Job: the stationary core of a three-phase motor that drives a vacuum pump's rotor at 60,000 rpm. The rotor carries a two-pole magnet, 14 long, in a sleeve 15.6 across. The core is glued into a 40 mm bore, on a ledge 1.5 wide; call the ledge zero. The magnet spans 0 to 14. Windings may stand 6 mm beyond the core at each end, but must stay within 35 mm diameter to pass the ledge. The winding carries up to 6.5 A and is put in through the slots' mouths. It all runs in a backing vacuum, where only the bore takes heat away, so losses in the core matter. Rubbing is not allowed, even when the rotor leans by a few tenths. The pump is built 2,000 times a year, with one core each.

Two poles at 60,000 rpm reverse the iron's field at 1,000 Hz, and solid steel would overheat from eddy currents. I stack 70 laminations of NO20, 0.2 mm thick, to the magnet's 14 mm. One stamping die makes all 140,000 a year.

The outside is 39.94, which leaves 0.03 mm all round in the 40 bore for the glue. The glue must fill this gap, because an empty one carries little heat in a vacuum. The inside is 17, which leaves 0.7 mm round the sleeve.

Twelve slots divide evenly among three phases and two poles. The teeth are 2 mm wide. The ring behind them is about 3.5 mm thick, because in a two-pole motor half the magnet's flux has to pass through it on each side. The slots end at 33 mm diameter, so the end turns can stay within 35.

Slot mouths of 1.6 mm let the wire in, and 0.8 mm corner radii let a 0.15 mm liner lie close in the slots. The edges of the mouths and of the core's ends stay sharp, so the liner must be in before the wire, and stand a little beyond the core at each end. Its edges must also stand out through the mouths while the wire goes in, and then be folded over the wire inside the slots, clear of the rotor.

The part in build123d (millimetres):

```python
"""Motor core."""

from build123d import *

MOTOR_H = 14
MOTOR_R = 20
MOTOR_BORE_R = 8.5
YOKE_R = 16.5
MOTOR_SLOTS = 12
TOOTH_W = 2
SHOE = 1.2
SLOT_MOUTH = 1.6


def motor_slots(liner=0):
    with BuildSketch() as slots:
        Circle(YOKE_R - liner)
        Circle(MOTOR_BORE_R + SHOE + liner, mode=Mode.SUBTRACT)
        with PolarLocations(YOKE_R / 2, MOTOR_SLOTS):
            Rectangle(YOKE_R + 1, TOOTH_W + 2 * liner, mode=Mode.SUBTRACT)
        fillet(slots.vertices(), 0.8)
    return slots.sketch


slots = motor_slots()
with BuildPart() as core:
    with BuildSketch():
        Circle(MOTOR_R - 0.03)
        Circle(MOTOR_BORE_R, mode=Mode.SUBTRACT)
        add(slots, mode=Mode.SUBTRACT)
        with PolarLocations(MOTOR_BORE_R, MOTOR_SLOTS, 180 / MOTOR_SLOTS):
            Rectangle(4 * SHOE, SLOT_MOUTH, mode=Mode.SUBTRACT)
    extrude(amount=MOTOR_H)

result = core.part
```
